- Side wall of the front bay of a tracked mower, which holds the oil tank and valves; 400 a year, left and right.
- In mm: y rearward, z up.
- Welded to the floor at z 156, a bulkhead at y 439, a deck whose underside is at z 572, and a front guard. The guard's inner face runs from (−200, 156) up to (−200, 409), then to (−158, 569).
- Carries the nose cover's M12 hinge bolt at (−138, 545).
- Passes a bundle of hoses at (380, 520) through a grommet for a 90 hole.
- A hand must reach valves that stand on the floor between y 150 and 350. The opening gets a cover spanning y −15 to 288 and z 408 to 566, on M6 screws at (0, 546), (24, 426), (140, 423), (272, 436) and (272, 546).
- Outside, a lift stop (y −46, takes blows) and a hose bracket (y 301) are welded on under the deck. The deck brings 200 N of fuel tank.
- Mud, stones and oil.

The wall joins four plates along its edges. The tank brings only about 200 N, and the deck shares the stop's blows, so it is a flat 5 mm plate of S355, laser-cut and welded in. Being flat, one drawing serves both sides. Five millimetres also gives the cover's M6 screws five turns of thread, so no nuts are needed inside the bay.

The front edge follows the guard's inner face, with the same bend, and needs no trimming.

The hand opening is 216 × 104 mm with corners of 20. It lies high, above the valves, so that an arm reaches down to them. The cover overlaps it by at least 20 mm all round.

The hose hole leaves only 7 mm of plate below the deck, but the deck is welded along that edge and backs it. The hinge hole is 13.5 mm, with about 19 mm of plate to the nearest edge.

CAD program (CadQuery, mm):

```python
"""Bay side."""

import math
import cadquery as cq

CLEAR = {3: 3.4, 6: 6.6, 8: 9, 10: 11, 12: 13.5, 16: 17.5, 20: 21}
BELLY_Z, BELLY_T, TUB_T = 148, 8, 5
FLOOR_Z = BELLY_Z + BELLY_T
GUARD_LINE = [(-205, FLOOR_Z), (-205, 410), (-163, 570)]
BULKHEAD_Y = 439
DECK_Z = 580
DECK_T = 8
BAY_HATCH = (34, 250, 442, 546)
BAY_COVER_BOLTS = [(0, 546), (24, 426), (140, 423), (272, 436), (272, 546)]  # y and z; a pin of the mower's lift swings past outside the wall, and the second screw stands behind its path
NOSE_HINGE = (-138, 545)
BAY_HOSE_HOLE = (380, 520)
HOSE_HOLE_D = 90

# the inner face of the guard: up from the floor, then leaning back
foot, knee, top = GUARD_LINE
lean = math.atan2(top[0] - knee[0], top[1] - knee[1])
behind_guard = [
    (top[0] + TUB_T * math.cos(lean), top[1] - TUB_T * math.sin(lean)),
    (knee[0] + TUB_T, knee[1] - TUB_T * math.tan(lean / 2)),
    (foot[0] + TUB_T, foot[1]),
]

y0, y1, z0, z1 = BAY_HATCH
hatch = cq.Sketch().rect(y1 - y0, z1 - z0).vertices().fillet(20)

side = (
    cq.Workplane("YZ")
    .polyline([
        *behind_guard,
        (BULKHEAD_Y, FLOOR_Z),
        (BULKHEAD_Y, DECK_Z - DECK_T),
        (behind_guard[0][0] + 8, DECK_Z - DECK_T),
    ])
    .close()
    .extrude(TUB_T / 2, both=True)
    .edges("|X")
    .edges(cq.selectors.NearestToPointSelector((0, *behind_guard[1])))
    .fillet(10)
    .faces(">X")
    .workplane(origin=(0, 0, 0))
    .pushPoints([NOSE_HINGE])
    .hole(CLEAR[12])
    .pushPoints([BAY_HOSE_HOLE])
    .hole(HOSE_HOLE_D)
    .pushPoints([((y0 + y1) / 2, (z0 + z1) / 2)])
    .placeSketch(hatch)
    .cutThruAll()
    .pushPoints(BAY_COVER_BOLTS)
    .hole(6)
)

result = side
```
